A waste cabinet of 2.3 t when full hangs by its front wall at the rear of a vehicle, and this part leads the bending moment from a mounting pad into the cabinet's walls. One lies along the pad's upper edge and one along the lower, inside the 5 mm front wall. Measured across from the inner face of the cabinet's side, the pad's centre is at 495 and a partition stands at 1345. The pad is 240 wide and 660 high. It pulls one beam and pushes the other with about 11 kN, square to the wall. A waste tray slides past 63 behind the wall. Wet surroundings; 24 a year.

A 5 mm wall would buckle round the pad if it had to take this moment alone. A stiff beam from the side to the partition lets those two upright walls, which are deep in the direction of the load, carry it instead.

I saw it from S355 box tube, 60 x 120 with a 6 wall, 1345 long, so that it meets both walls and can be welded to them. The tray allows 63 behind the front wall, which sets the 60. The 120 then lies upright, along the wall, and adds material where depth isn't available.

As a plain beam on two supports it sees 11 kN x 0.495 x 0.85 / 1.345 = 3.4 kN m. With a section modulus of 36,300 mm³, rounded corners counted, that is 95 MPa, before the wall helps. Doubled for a bump on the dock floor it is still little over half of yield. A closed tube also keeps the waste water out of corners that can't be painted.

The part in CadQuery (millimetres):

```python
"""Cabinet beam. Welded to the edge of a pad, it leads the moment of the hanging cabinet into the side and the partition."""

import cadquery as cq

CABINET_Y = 1050
CABINET_T = 5
CABINET_IN = CABINET_Y - CABINET_T
PARTITION_Y = 300
CABINET_BEAM_W, CABINET_BEAM_H, CABINET_BEAM_WALL, CABINET_BEAM_L = 60, 120, 6, CABINET_IN + PARTITION_Y

outer = (
    cq.Workplane("XY")
    .rect(CABINET_BEAM_W, CABINET_BEAM_H)
    .extrude(CABINET_BEAM_L)
    .edges("|Z")
    .fillet(2 * CABINET_BEAM_WALL)
)
inner = (
    cq.Workplane("XY")
    .rect(CABINET_BEAM_W - 2 * CABINET_BEAM_WALL, CABINET_BEAM_H - 2 * CABINET_BEAM_WALL)
    .extrude(CABINET_BEAM_L)
    .edges("|Z")
    .fillet(CABINET_BEAM_WALL)
)

result = outer.cut(inner)
```
